Needed: 400 a year of a bracket that joins the sheet-metal roof of a drone's battery box to a round rail above it. Four brackets carry the box.

1. The rail is 12 mm in diameter. Its axis is the datum and runs fore and aft.
2. The flat roof lies 13 mm below the axis. Two M3 nuts sit in it, 18.5 mm to the left and right of the axis.
3. The rail slides through lengthwise during assembly and is then gripped, at any point of its length and without being drilled.
4. Worst load on one bracket: 100 N upwards from the rail, and 40 N along it.
5. The bracket must come off and go on again with ordinary keys.
6. Outdoor use in rain, −20 to 40 °C.

A rail that must slide first and hold afterwards suggests a slit clamp. The bore is 12.05 mm, so the 1.5 mm slit has little to close. An M3 screw 12 mm above the axis pinches two lugs; one lug is drilled clear and the other tapped, so no nut is needed. At 1 kN of screw force and friction of 0.15, the two halves hold some 300 N along the rail against the 40 asked.

The foot is 46 mm wide and 3 mm thick, with clearance holes over the roof's nuts. Each side takes 50 N on a lever of 9.5 mm: 475 N mm over 12 mm³ is 40 MPa, easy for 6061-T6.

The whole outline is one profile, 8 mm thick, so it is milled from bar with the bore in the same set-up. The slit, the cross holes and the back face need the part turned. About 3 mm of metal stays beside the bore.

The model, in FreeCAD:

```python
"""Rail saddle. A slit clamp on the roof, sketched about the rail's axis."""

import math

import FreeCAD as App
import Part
from FreeCAD import Vector

M3_CLEAR = 3.4
CLAMP_PLAY = 0.05
CLAMP_SLIT = 1.5
RAIL_D = 12
RAIL_Z = 683
HANGER_T = 8
SADDLE_W = 46
SADDLE_FOOT = 3
SADDLE_SCREW = 18.5
SADDLE_LUG = (10, 16)
SADDLE_PINCH_Z = 12
BOX_TOP = 670
X = Vector(1, 0, 0)
Y = Vector(0, 1, 0)
Z = Vector(0, 0, 1)


def outline(points):
    """A closed face through the points; a third number rounds that corner."""
    corners = [Vector(p[0], p[1], 0) for p in points]
    edges, ends = [], []
    for i, p in enumerate(points):
        corner = corners[i]
        start = end = corner
        if len(p) > 2:
            size = p[2]
            back = (corners[i - 1] - corner).normalize()
            ahead = (corners[(i + 1) % len(corners)] - corner).normalize()
            half = back.getAngle(ahead) / 2
            start = corner + back * (size / math.tan(half))
            end = corner + ahead * (size / math.tan(half))
            middle = corner + (back + ahead).normalize() * (size / math.sin(half) - size)
        if ends:
            edges.append(Part.LineSegment(ends[-1][1], start).toShape())
        if len(p) > 2:
            edges.append(Part.Arc(start, middle, end).toShape())
        ends.append((start, end))
    edges.append(Part.LineSegment(ends[-1][1], ends[0][0]).toShape())
    return Part.Face(Part.Wire(edges))


def mirrored(points):
    """The points of a right half, and back along the left one."""
    return points + [(-p[0], *p[1:]) for p in reversed(points) if p[0]]


def drill(shape, at, along, diameter, depth):
    return shape.cut(Part.makeCylinder(diameter / 2, depth, at, along))


base, (lug_w, lug_h) = BOX_TOP - RAIL_Z, SADDLE_LUG
profile = outline(mirrored([(SADDLE_W / 2, base), (SADDLE_W / 2, base + SADDLE_FOOT), (9, base + SADDLE_FOOT, 3.5), (9, 4, 4),
                            (lug_w / 2, 7.5, 3.5), (lug_w / 2, lug_h)]))
profile.translate(Vector(0, 0, -HANGER_T / 2))
saddle = profile.extrude(Vector(0, 0, HANGER_T))
saddle = drill(saddle, Vector(0, 0, -HANGER_T / 2), Z, RAIL_D + CLAMP_PLAY, HANGER_T)
saddle = saddle.cut(Part.makeBox(CLAMP_SLIT, lug_h, HANGER_T, Vector(-CLAMP_SLIT / 2, 0, -HANGER_T / 2)))
for side in (-1, 1):
    saddle = drill(saddle, Vector(side * SADDLE_SCREW, base, 0), Y, M3_CLEAR, SADDLE_FOOT)
saddle = drill(saddle, Vector(0, SADDLE_PINCH_Z, 0), X, M3_CLEAR, lug_w / 2)
saddle = drill(saddle, Vector(0, SADDLE_PINCH_Z, 0), -X, 3, lug_w / 2)

result = saddle.removeSplitter()
Part.show(result)
```
